Grease fills the room round a robot's hollow base gearing and must not run down the open centre. A fixed sleeve closes that room on the inside. Heights count from the floor of its seat, an 80 mm recess, 4 mm deep, in the base casting round a 62 mm hole. The gearbox comes down on it with a like 80 mm recess whose roof is at 8 mm, with a 60 mm hole above. A shaft of 52 mm bore spins round the sleeve at up to 953 rpm between 28 and 86 mm, and a lip seal for a 50 mm shaft turns on it at up to 27 rpm between 102 and 110 mm. Make 500 a year.

The seal fixes the outside at 50 mm, which leaves 1 mm a side to the spinning shaft. That gap only stays even if the sleeve stands true, so the seal's track, the flange and the bore are turned in one chucking from hollow bar. C45 bar has only about 200 HB, and a lip wants a track of at least 45 HRC even at 27 rpm, or it wears a groove. So the track is turned 0.3 mm over size, induction hardened and plunge-ground to 50 mm on a mandrel in the bore, which runs true with the flange. The wall is 3 mm. The top end has a chamfer 1.8 mm deep and 5 mm long to lead the lip on, which is 20 degrees and ends at 46.4 mm. A 1 mm chamfer at 45 degrees is too short and too steep: it narrows the end only to 48 mm, about the lip's own free bore, so the lip can fold as the gearbox comes down. The long chamfer starts at 111 mm, 1 mm above the seal, so the lip still runs on the full 50 mm.

At the foot a 79.9 mm flange drops into the 80 mm recess and centres the sleeve. The two recesses make a space 8 mm high. The flange fills 6.4 mm of it, and a 75 mm step carries an O-ring of 2 mm cord in the remaining 1.6 mm. Squeezed by 20%, the ring seals the joint and holds the sleeve down, so it needs no screws inside the grease room. The sleeve is 116 mm long and ends 6 mm above the seal.

CAD program (CadQuery, mm):

```python
"""Base cable sleeve. The floor of its seat, from which the brief counts heights, lies at z = 52."""

import cadquery as cq

SLEEVE_1 = [(24, 52), (39.5, 52), (39.95, 52.5), (39.95, 58.4), (37.5, 58.4), (37.5, 59.8), (25, 59.8), (25, 163), (23.2, 168), (22.5, 168), (22, 167.5), (22, 54)]  # it closes the grease room; an O-ring in the step holds it down, and the long chamfer leads the seal's lip on

result = cq.Workplane("XZ").polyline(SLEEVE_1).close().revolve(360, (0, 0, 0), (0, 1, 0))
```
